This panel closes the left opening in the rear of a sprayer's engine bay, and carries two hose outlets and a hood latch.

Seen from behind, measured from the opening's lower left corner:
- The opening is 445 wide and 207 high, in a welded frame of 25 mm square steel tube. The panel must lie flush with the tubes' outer faces.
- Two M18 hose unions pass through at (150, 157) and (190, 157), clamped by nuts. They carry a 1.5 kg valve block behind the panel.
- A toggle latch is held by two 4 mm rivets at (282.5, 171) and (282.5, 191), and pulls upward with up to 300 N.
- Rain, spray mix outside, engine warmth inside.
- It stays on for the machine's life.
- 200 are needed each year.

A permanent, flush panel in a steel frame is best welded in, so it is DC01 sheet, 1.5 mm thick, laser-cut and folded.

The top and bottom edges are folded back by 25 mm, the depth of the frame tubes. These lips lie along the tubes above and below, where they can be stitch-welded out of sight. They also stiffen the sheet against the latch's pull and the shaking valve block. The outside height is 205.5 mm. The full 207 mm would leave nothing for errors: if the opening comes out 1 mm low and the folded panel 0.5 mm high, such a panel is 1.5 mm too big to go in. The panel is set in the middle of the opening's height, with 0.75 mm at each tube, which the stitch welds bridge.

The sides have no lips. The panel is 441 mm wide, which leaves 2 mm at each post for the frame's welding errors, and two bends are enough. Left open, these two gaps would let in rain and spray mix, and bare DC01 rusts. So once the panel is welded in, it is primed with the frame, the gaps and the seams along the lips are filled with seam sealant, and panel and frame are painted together.

The unions get 18.5 mm holes and the rivets 4.2 mm. The upper rivet hole ends 9.65 mm short of the bend, so folding doesn't distort it. All four holes are cut with the outline.

The part in build123d (millimetres):

```python
"""Left rear panel, seen from behind: x to the right, y up, z outward.

The origin is the middle of its outer face, 222.5 to the right of the opening's lower left corner and 103.5 above it.
Once welded in, it is primed, sealed all round and painted with the frame.
"""

from build123d import *

CUT = Mode.SUBTRACT
LIGHT_TUBE = (25, 25, 1.5, 3)
TUBE = LIGHT_TUBE[0]
SKIN, SKIN_R, LIP = 1.5, 2, TUBE
RIVET_HOLE = 4.2
BODY_Y = 600
BAND_LOW = 443
BAND_TOP = 700
INNER_Y = BODY_Y - TUBE
FLOOR_Z = BAND_LOW + TUBE
PANEL_TOP = BAND_TOP - TUBE
PANEL_H, PANEL_Z, PANEL_GAP = PANEL_TOP - FLOOR_Z, (PANEL_TOP + FLOOR_Z) / 2, 2
PANEL_PLAY = 0.75  # at the tubes above and below, for errors of the frame and the folds
REAR_POST_Y = 130
END_VENT_PITCH = 97.5
LATCH_RIVETS = (17, 37)
TAIL_LATCH_Y, TAIL_LATCH_Z = 3 * END_VENT_PITCH, 622
UNION_Y = 405
UNION_PITCH = 40
UNION_Z = 625


def bores(points, way, d):
    """Holes from each point, as deep as way is long."""
    add([Solid.make_cylinder(d / 2, Vector(way).length, Plane(Vector(p), z_dir=way)) for p in points], mode=CUT)


def both(half):
    return (-half, half)


def folded(points, t, r, wide=None):
    """The section of a folded sheet: t thick to the left of the line through points, with inner radius r; wide gives other radii by point."""
    line = [Vector(p) for p in points]
    ways = [(b - a).normalized() for a, b in zip(line, line[1:])]
    lefts = [Vector(-w.Y, w.X) for w in ways]
    other = [p + (a + b) * (t / (1 + a.dot(b))) for p, a, b in zip(line, lefts[:1] + lefts, lefts + lefts[-1:])]
    face = Face(Wire.make_polygon(line + other[::-1]))
    for k in range(1, len(line) - 1):
        left_turn = ways[k - 1].cross(ways[k]).Z > 0
        inner = (wide or {}).get(k, r)
        for corner, radius in ((line[k], inner + t * left_turn), (other[k], inner + t * (not left_turn))):
            face = face.fillet_2d(radius, [face.vertices().sort_by_distance(corner)[0]])
    return face


def fold(plane, points, t, r, width):
    """A folded sheet of that section, reaching half its width to each side of plane."""
    extrude(plane * folded(points, t, r), amount=width / 2, both=True)


def tray(w, h):
    """A panel with its face on z = 0, and a lip folded back along each long edge."""
    with BuildPart() as p:
        fold(Plane.YZ, [(h / 2, -LIP), (h / 2, 0), (-h / 2, 0), (-h / 2, -LIP)], SKIN, SKIN_R, w)
    return p.part


REAR_PANEL_Y = (INNER_Y + REAR_POST_Y) / 2
side = -1

with BuildPart() as p:
    add(tray(INNER_Y - REAR_POST_Y - 2 * PANEL_GAP, PANEL_H - 2 * PANEL_PLAY))
    bores([(side * (UNION_Y - REAR_PANEL_Y) + u, UNION_Z - PANEL_Z, 0) for u in both(UNION_PITCH / 2)], (0, 0, -SKIN), 18.5)
    bores([(side * (TAIL_LATCH_Y - REAR_PANEL_Y), TAIL_LATCH_Z + u - PANEL_Z, 0) for u in LATCH_RIVETS], (0, 0, -SKIN), RIVET_HOLE)

result = p.part
```
